A toy drone's white ABS cover has a round opening through which the buyer should see the electronics. Design the clear piece that closes it. The datum is the centre of the seat's top face, with z up.

- The recess has a radius of 7 mm at the seat and widens 1 degree upward.
- The seat is a ledge 1 mm thick, about 1.3 mm wide at sides and rear, and wider in front. A notch 3.24 mm wide runs through it at the tail side.
- The cover's skin meets the recess about 2 mm above the seat in front, 3 mm at the tail and 1.4 mm at the sides. The seam should look flush.
- An antenna wire reaches 2.6 mm above the seat, 3 to 4.6 mm behind the centre.
- Room above the seat: 5.5 mm.
- The piece is glued into the recess.
- A palm may press on it with 25 N, and it takes crash knocks.
- We need 200,000 a year.

It has to be clear and survive knocks, which points to polycarbonate, injection moulded in a mirror-polished tool. The wall is 1 mm. A 25 N palm on the rim's roughly 40 mm² is only about 0.6 MPa.

The skin round the recess is higher at the tail than in front and lowest at the sides, so a plain spherical cap would leave steps. I use an 11.5 mm radius lengthwise and 8.4 mm across, tilted 4.5 degrees. The edge then follows the skin to within about 0.2 mm. The crest stands 4.9 mm above the seat, and the inside clears the wire.

That shape fits only one way round. A key 3 mm wide drops into the notch and sets it, with a 0.4 mm lead-in. The key is 1.5 mm long and so ends 0.5 mm below the ledge. The gate sits on that end, where its scar is out of sight and touches nothing. The rim has 0.12 mm of play all round, so the key and the recess only place the dome. Glue on the seat holds it, of a kind that neither fogs nor crazes polycarbonate.

The model, in CadQuery:

```python
"""Dome."""

import math
import cadquery as cq

DRAFT = 0.7  # degrees, on the rim's side, inside and out
LEAN = math.tan(math.radians(DRAFT))
SHUT_OFF = 3  # degrees, wherever steel slides onto steel as a mould closes
SHUT_LEAN = math.tan(math.radians(SHUT_OFF))
WALL = 1
DOME_R = 7
DOME_TOP = 34.4
DOME_ALONG_R, DOME_ACROSS_R, DOME_TILT, DOME_AFT = 11.5, 8.4, 4.5, 0.45  # it rises out of the cover with a flush seam
DOME_SEAT_Z = 29.5
DOME_PLAY = 0.12
KEY_W, KEY_H, KEY_LEAD = 3, 1.5, 0.4  # a key through a notch in the seat sets it in line with the cover, and carries the gate's scar clear


def dome_body(inset):
    """The bubble, that far under its skin, standing on z = 0: an arc along y turned about an axis below it."""
    reach = DOME_R + 1.8
    along = DOME_ALONG_R - inset
    crest = DOME_ACROSS_R - inset
    end = crest - along + math.sqrt(along ** 2 - reach ** 2)
    radius = DOME_R - DOME_PLAY - inset
    return (
        cq.Workplane("XY", origin=(0, DOME_AFT, DOME_TOP - DOME_SEAT_Z - DOME_ACROSS_R))
        .transformed(rotate=(DOME_TILT, 0, 0))
        .moveTo(end, -reach)
        .threePointArc((crest, 0), (end, reach))
        .lineTo(0, reach)
        .lineTo(0, -reach)
        .close()
        .revolve(360, (0, 0), (0, 1))
        .intersect(cq.Workplane(obj=cq.Solid.makeCone(radius, radius - 6 * LEAN, 6)))
    )


def key_section(length):
    """The section of the dome's key, with its lead-in, from the dome's axis that far to the rear."""
    flank = KEY_W / 2 - (KEY_H - KEY_LEAD) * SHUT_LEAN
    half = [(KEY_W / 2, 0), (flank, KEY_LEAD - KEY_H), (flank - KEY_LEAD, -KEY_H)]
    return (
        cq.Workplane("XZ")
        .polyline(half + [(-x, z) for x, z in half[::-1]])
        .close()
        .extrude(-length)
    )


rim = DOME_R - DOME_PLAY
key = (  # the key carries the wall on downward
    cq.Workplane("XZ")
    .polyline([
        (rim - WALL, 0),
        (rim, 0),
        (rim, -KEY_H),
        (rim - WALL + KEY_H * SHUT_LEAN, -KEY_H),
    ])
    .close()
    .revolve(360, (0, 0), (0, 1))
    .intersect(key_section(DOME_R))
)
dome = dome_body(0).cut(dome_body(WALL)).union(key)

result = dome
```
